A boom's outer tube is guided sideways by loose plastic plugs that sit in holes through its wall. We need the cover that keeps them in and takes their thrust.

Each side wall is 6 mm steel and flat for 63 mm above and below its centreline. Four 24 mm plugs, with shims behind them, end flush with the outer face. They stand 67 and 102 mm from the tube's rear mouth, 22 mm above and below the centreline. Together they push outward with up to 3.7 kN, when a 300 kg pane is swung to the side with the boom raised and fully out.

A fitter must be able to take the cover off on site to add shims. A hose tray passes 38 mm outside the wall. On that side hoses also bend in to 12 mm from the wall, at mid height and about 250 mm from the mouth. The cover must not reach past the mouth. Rain and knocks are normal. One each side, 300 a year.

The cover is a backstop, so it should be flat and stiff and come off with one tool. I use a 6 mm S355 plate, 235 x 124 mm, which stays on the wall's 126 mm flat and starts about 20 mm from the mouth.

Eight M6 screws hold it, through 6.6 mm holes into threads in the tube's wall. Two of the three screw columns stand 37 and 137 mm from the mouth, so all four plugs lie between them. The 3.7 kN shared among the five screws of those two columns is under 1 kN each, which is slight; the plate's stiffness matters more, since any give adds play to the boom. Over the 100 mm between the columns it bends roughly 0.15 mm. The plate runs on forward to a third column.

With button heads it stands about 9 mm proud, well inside the 38 mm to the hose tray but only just inside the 12 mm to the hoses. These hang in front of the foremost middle screw, so the fitter must press them aside, or open their nearest clamp, to reach it. Corners have a 10 mm radius so that nothing catches. It is laser cut flat, with no folds, and powder coated.

CAD program (build123d, mm):

```python
"""Pad cover. The origin is the plate's centre on the wall's outer face, 137 mm from the tube's mouth; x runs forward, away from the mouth."""

from build123d import *

CLEAR = {3: 3.4, 4: 4.5, 5: 5.5, 6: 6.6, 8: 9, 10: 11, 12: 13.5, 16: 17.5}
COVER_L = 235
COVER_H = 124
COVER_T = 6
COVER_SCREWS = [(u, v) for u in (-100, 0, 100) for v in (-47, 47)] + [(-100, 0), (100, 0)]


def drill(points, d, plane=Plane.XY, depth=None):
    with Locations(*(Location(plane) * Pos(*p) for p in points)):
        Hole(d / 2, depth)


with BuildPart() as part:
    with BuildSketch():
        RectangleRounded(COVER_L, COVER_H, 10)
    extrude(amount=COVER_T)
    drill(COVER_SCREWS, CLEAR[6])

result = part.part
```
